An air-displacement pipette draws 125 µl per channel. Design its plunger, of which 1,200 are needed yearly for eight-channel heads. Heights count from the top of the cylinder block. The bore is 2.9 mm wide, with an obstruction 39 mm down. An O-ring of 2.5 × 1 mm sits in a gland 4.3 mm wide and 1.1 mm deep at the top. A 10 mm thick drive bar, with a hole of 2.7 mm for each, moves all plungers; its upper face stands at 26 mm in the rest position and travels from 9.5 mm below that to 25.5 mm above. Of the upward travel, about 2 mm is kept for blow-out. The underside of a motor bridge lies over the plungers at 54.5 mm. A slotted plate 1.21 mm thick, with slots 1.8 mm wide, lying on the bar, must hold the plunger endwise but let it centre itself. Pressure reaches 0.4 bar.

About 23.5 mm of stroke must displace 125 µl, which asks for 5.3 mm² and so a diameter of 2.6 mm. This squeezes the O-ring to 0.85 mm, or 15 %, and leaves 0.15 mm to the bore all round.

The length of 57 mm suits both ends of travel, in the block and under the bridge. At the bottom the plunger stops 1 mm above the obstruction. At the top its end is still 1.9 mm below the gland, so the seal never lets go. Its upper end then stands at 54 mm, 0.5 mm below the bridge. This sets the head above the neck at 1.2 mm: were it 0.5 mm longer, it would come level with the bridge, only the 0.1 mm of end play would keep them apart, and a plunger slightly too long would strike.

A neck of 1.6 mm diameter and 1.31 mm width takes the slotted plate with 0.1 mm of end play and 0.1 mm on each side. The bar leaves 0.05 mm all round, and within that the seal can centre the plunger. The lower end tapers over 0.8 mm to enter the ring without cutting it.

Stainless steel resists moist air. The ends are turned, then the length is ground centreless and polished, because the surface decides leakage and ring wear.

CAD program (FreeCAD, mm):

```python
"""Piston. Its lower end lies on z = 0, which at rest is 28.5 mm below the top of the cylinder block.
piston_z and bar_z count from the bench, where the top of the block is at 444."""

import FreeCAD as App
import Part
from FreeCAD import Vector

thin = 1.21
piston_d = 2.6
piston_z = (415.5, 472.5)  # at the top of the stroke its upper end stays 0.5 below the motor bridge
bar_z = (460, 470)


def turned(*profile):
    """A solid of revolution about z through (radius, z) corners."""
    points = [Vector(a, 0, b) for a, b in profile]
    face = Part.Face(Part.makePolygon(points + points[:1]))
    return face.revolve(Vector(0, 0, 0), Vector(0, 0, 1), 360)


piston_neck, piston_groove = 1.6, thin + 0.1

r, neck, length = piston_d / 2, bar_z[1] - piston_z[0], piston_z[1] - piston_z[0]
groove = [(r, neck), (piston_neck / 2, neck), (piston_neck / 2, neck + piston_groove), (r, neck + piston_groove)]

result = turned((0, 0), (r - 0.3, 0), (r, 0.8), *groove, (r, length - 0.3), (r - 0.3, length), (0, length))
Part.show(result)
```
